- Holds the two plates of a robot's side box apart at the tail end, next to the opening by which the machine is lifted.
- Plates: 5 mm thick, plywood faced with aluminium, 19 mm apart. The block is glued to the aluminium face of the inner one.
- Datum: the plates' upper tail corner. Both plates have 4.5 mm holes 7 mm ahead of the tail edge, 14 and 29 mm down, for M4 bolts.
- Room: the lifting opening begins 26 mm ahead of the tail edge. The plates' own tail edge ends 63 mm down.
- Load: clamping by the two bolts, and up to 98 N if the loaded machine is lifted at one side.
- Dry rooms.
- Two a year, one per side.

The block works in compression between two plates and has to take glue, so wood suits it. Beech is hard enough under the bolts. A planed batten already has the 19 mm that sets the gap, so each block is only sawn to length and drilled in a jig.

The section is 19 × 14 mm. With 14 mm along the plate, the bolts run through its middle, 7 mm from the tail edge, and 12 mm stays free before the lifting opening.

It is 50 mm long, which stays inside the 63 mm of plate edge and leaves 21 mm below the lower bolt's axis, for glue area. The grain runs along the length, so the two 4.5 mm holes cross it.

CAD program (CadQuery, mm):

```python
"""Tail block. The origin is the middle of its top end, level with the plates' upper tail corner and 7 mm ahead of it.

x runs across the gap, y toward the tail, z up.
"""

import cadquery as cq

BLOCK_W, BLOCK_D = 19, 14  # section of the spacer blocks
LENGTH = 550
TOP = 175
DECK = 165
STEP_Y = 168
CHIN_Z = 125
MOTOR_PLATE_Z = 85
M4_HOLE = 4.5
SEAT_PLAY = 0.1
BLOCKS = {
    "End block": (BLOCK_D / 2, DECK, DECK - CHIN_Z, (9, 30)),
    "Bay block": (STEP_Y - BLOCK_D / 2, DECK, DECK - MOTOR_PLATE_Z, (30, 65)),
    "Middle block": (373, TOP, 105, (22, 87)),
    "Tail block": (LENGTH - BLOCK_D / 2, TOP, 50, (14, 29)),
}
GEAR_BAY_BLOCKS = ("End block", "Bay block")
LOCATING_PIN_D, LOCATING_PIN_DOWN = 4, 20  # for the two gear bay blocks only; the tail block has no pin hole
name = "Tail block"

_, _, length, bolts = BLOCKS[name]
side = cq.Workplane("YZ", origin=(BLOCK_W / 2, 0, 0))
block = (
    cq.Workplane("XY")
    .rect(BLOCK_W, BLOCK_D)
    .extrude(-length)
    .copyWorkplane(side)
    .pushPoints([(0, -down) for down in bolts])
    .hole(M4_HOLE)
)
if name in GEAR_BAY_BLOCKS:
    block = (
        block.copyWorkplane(side)
        .pushPoints([(0, -LOCATING_PIN_DOWN)])
        .hole(LOCATING_PIN_D + SEAT_PLAY)
    )

result = block
```
